- Datum: the rear face of a joint motor's case, 100 mm outside with an 85.06 mm bore. Eight M4 bolts on a 92 mm circle hold the cap on.
- The cap closes the motor and carries the shaft's rear bearing, the brake and the driver board.
- Bearing: 10 x 19 x 5 mm, outer ring pressed in, front face 4 mm ahead of the datum.
- Brake: 48 mm in diameter, 0.62 N m, rear face also 4 mm ahead; three M2.5 screws on a 42 mm circle. It must be centred.
- Windings end 2.5 mm ahead of the datum, the spinning rotor 6 mm ahead.
- Behind, a 26 mm code disc spins 3 mm from the datum; its 12 mm hub reaches the bearing.
- Board: four standoffs with M2.5 studs, 3.5 long, at ±34, ±12 mm.
- Leads leave through bushes: 9 mm at radius 36.5 and 128°, 6 mm at radius 21 and 60°.
- 400 a year. Brake and bearing should come off with the cap.

The shaft runs true only if the bearing seat is concentric with the case. I turn the spigot and that seat in one chucking, from 6061, and anodise the cap with the seat masked: a coat of 0.01 mm would narrow it by about as much and overtighten the bearing.

The cap steps in thickness to suit what lies in front:
- 2.5 mm at the rim, under the bolts;
- 4 mm over the windings, which leaves them 1 mm and gives the standoff studs their full thread;
- 6.5 mm at the centre, for bearing and brake.

The seat is 18.984 mm, so the 19 mm ring is a press fit. A 1.5 mm lip behind it retains the bearing, and its 16 mm opening clears the code disc's hub. The disc itself passes 0.5 mm behind the cap.

A thin ring reaches 1.2 mm over the brake's edge and centres it, still 0.8 mm short of the rotor. Three screws from behind hold the brake, so it leaves with the cap.

The model, in CadQuery:

```python
"""End cap. z points to the rear; the brief's datum, the case's rear face, is z = 61."""

import math
import cadquery as cq

CLEAR = {2.5: 2.9, 3: 3.4, 4: 4.5, 5: 5.5, 6: 6.6, 8: 9, 10: 11}  # ISO 273, medium


def ring(r, count, start=0):
    return [polar(r, start + 360 * k / count) for k in range(count)]


def polar(r, degrees):
    return r * math.cos(math.radians(degrees)), r * math.sin(math.radians(degrees))


def grid(xs, ys):
    return [(x, y) for x in xs for y in ys]


def both(v):
    return -v, v


DRIVE_R = 50
DRIVE_BOLTS = ring(46, 8, 22.5)
CASE_TOP = 61
END_TOP = 63.5
STATOR_D = 85
BALL_OD = 19
BALL_B = 5
BALL_RELIEF = 16
REAR_BALL_Z = 57
RACE_GRIP = 0.008
BRAKE_PILOT = 1.2
BRAKE_D = 48
BRAKE_SCREWS = ring(21, 3, 120)
BRAKE_LEAD = polar(21, 60)
MOTOR_LEAD = polar(36.5, 128)
MOTOR_BUSH, BRAKE_BUSH = (7.5, 9, 4), (4.2, 6, 6)  # bore, outside, length; they keep the leads off the end cap
DRIVER_POSTS = grid(both(34), both(12))


def chamfered(profile):
    """Corners (r, z) or (r, z, chamfer) as plain points."""
    points = []
    for before, corner, after in zip(profile[-1:] + profile[:-1], profile, profile[1:] + profile[:1]):
        here = cq.Vector(*corner[:2])
        cut = [here + (cq.Vector(*other[:2]) - here).normalized() * corner[2] for other in (before, after)] if len(corner) > 2 else [here]
        points += [(p.x, p.y) for p in cut]
    return points


REAR_SEAT_TOP, PILOT_Z = REAR_BALL_Z + BALL_B, REAR_BALL_Z - BRAKE_PILOT
END_CAP = [(BALL_OD / 2 - RACE_GRIP, REAR_BALL_Z, 0.4), (BRAKE_D / 2 + 0.03, REAR_BALL_Z), (BRAKE_D / 2 + 0.03, PILOT_Z, 0.3), (BRAKE_D / 2 + 2, PILOT_Z, 0.3), (BRAKE_D / 2 + 2, CASE_TOP - 1.5),
           (STATOR_D / 2, CASE_TOP - 1.5, 0.3), (STATOR_D / 2, CASE_TOP), (DRIVE_R, CASE_TOP), (DRIVE_R, END_TOP, 0.4), (BALL_RELIEF / 2, END_TOP, 0.3), (BALL_RELIEF / 2, REAR_SEAT_TOP),
           (BALL_OD / 2 - RACE_GRIP, REAR_SEAT_TOP)]
END_CAP_HOLES = [(DRIVE_BOLTS, CLEAR[4]), (BRAKE_SCREWS, CLEAR[2.5]), ([MOTOR_LEAD], MOTOR_BUSH[1] + 0.1), ([BRAKE_LEAD], BRAKE_BUSH[1] + 0.1)]

cap = cq.Workplane("XZ").polyline(chamfered(END_CAP)).close().revolve(360, (0, 0, 0), (0, 1, 0))
for spots, d in (*END_CAP_HOLES, (DRIVER_POSTS, 2.5)):
    cap = cap.faces(">Z").workplane(origin=(0, 0, END_TOP)).pushPoints(spots).hole(d)

result = cap
```
